- Closes the back of a robot joint's reducer and carries the rear bearing of the motor shaft.
- Datum: the flat back face of the reducer's rim; plus is toward the motor.
- Reducer: rim 110 mm across, flat outside 89 mm. Twelve M4 screws on a 102 mm circle pass through it and on into the housing. Inside, a 62 mm opening is free.
- Housing: bore 110 mm. Its shoulder, open inside 90 mm, is faced to suit this part.
- Bearing: sealed, 47 mm outside, 9 mm wide, from −8 to +1 mm. Its outer ring must be free to shift, since the reducer's height varies.
- Motor windings start at +6 mm.
- Up to 265 Nm of joint torque passes through the screwed stack in a crash.
- The reducer's grease must not reach the motor.
- 3,000 a year.

The bearing sits mostly inside the reducer, so the part is a flat disc with a short sleeve reaching into the opening. It is round throughout, so I turn it from 6061 bar and drill the twelve 4.5 mm holes.

The disc is 4 mm thick, which leaves 2 mm to the windings. In a crash each screw position carries 265 Nm / (12 × 51 mm) = 433 N, which the clamped faces must hold by friction. At a coefficient of 0.15 that takes 2.9 kN of clamp per screw. An M4 of class 12.9, tightened to 4.5 Nm, gives about 5.6 kN, nearly twice as much.

The sleeve is 53 mm outside with a 3 mm wall. Its 47.01 mm bore lets the outer ring slide. Behind the bearing I leave 0.8 mm for a wave washer, backed by a lip with a 43 mm bore. The washer takes up the height tolerance and keeps the bearing loaded.

An O-ring groove, 1.5 mm wide and 0.8 mm deep, runs at 93 mm diameter, between the rim's flat edge and the screw holes. It squeezes a 1 mm cord by a fifth. The sealed bearing closes the middle.

CAD program (CadQuery, mm):

```python
"""Large bearing plate. The brief's datum, the back face of the reducer's rim, lies at z = 47; z runs toward the motor."""

import cadquery as cq

GEAR_SCREWS = 12
LEAD_IN = 0.5
EDGE = 0.3
PILOT = 0.05
BEARING_FIT = 0.005
CLEARANCE = {2.5: 2.9, 3: 3.4, 4: 4.5, 6: 6.6, 10: 11, 12: 13.5}


class Joint:
    """What both sizes of module share, and the heights that follow from a size's own."""

    shim_t = 0.8

    def __init__(self):
        self.spline_top = self.ring_h + self.spline_h
        self.race_top = self.spline_top + self.race_h + 1
        self.plate_z = self.race_top + self.brim_t
        self.floor = self.plate_z + self.plate_t
        self.rear_bearing = self.plate_z + 1 - self.bearing_w


class Large(Joint):
    ring_h, screw = 12, 4
    gear_r, spline_h, race_h, brim_t, plate_t = 55, 12, 19, 3, 4  # size 25 gear
    gear_circle, o_ring_r = 51, 46.5
    bearing_r, bearing_w = 23.5, 9


LARGE = Large()
O_RING_GROOVE = (1.5, 0.8)


def bearing_plate(j):
    """The rear bearing floats in it against a wave washer, which takes up the tolerance of the gear's height."""
    seat = j.rear_bearing + j.bearing_w + j.shim_t
    disc = (
        cq.Workplane("XY", origin=(0, 0, j.plate_z))
        .circle(j.gear_r - PILOT)
        .extrude(j.plate_t)
        .faces("<Z").edges().chamfer(EDGE)
        .faces(">Z").edges().chamfer(LEAD_IN)
    )
    bearing_plane = cq.Workplane("XY", origin=(0, 0, j.rear_bearing))
    collar = bearing_plane.circle(j.bearing_r + 3).extrude(j.plate_z - j.rear_bearing)
    pocket = bearing_plane.circle(j.bearing_r + BEARING_FIT).extrude(seat - j.rear_bearing)
    opening = bearing_plane.circle(j.bearing_r - 2).extrude(j.floor - j.rear_bearing)
    return (
        disc.union(collar)
        .cut(pocket)
        .cut(opening)
        .faces("<Z").edges().chamfer(LEAD_IN)
        .faces(">Z").edges(cq.selectors.RadiusNthSelector(0)).chamfer(EDGE)
    )


j = LARGE

wide, deep = O_RING_GROOVE
rim_face = cq.Workplane("XY", origin=(0, 0, j.plate_z))
groove = rim_face.circle(j.o_ring_r + wide / 2).circle(j.o_ring_r - wide / 2).extrude(deep)
gear_screws = (
    rim_face.polarArray(j.gear_circle, 180 / GEAR_SCREWS, 360, GEAR_SCREWS)
    .circle(CLEARANCE[j.screw] / 2)
    .extrude(j.plate_t)
)

result = bearing_plate(j).cut(groove).cut(gear_screws)
```
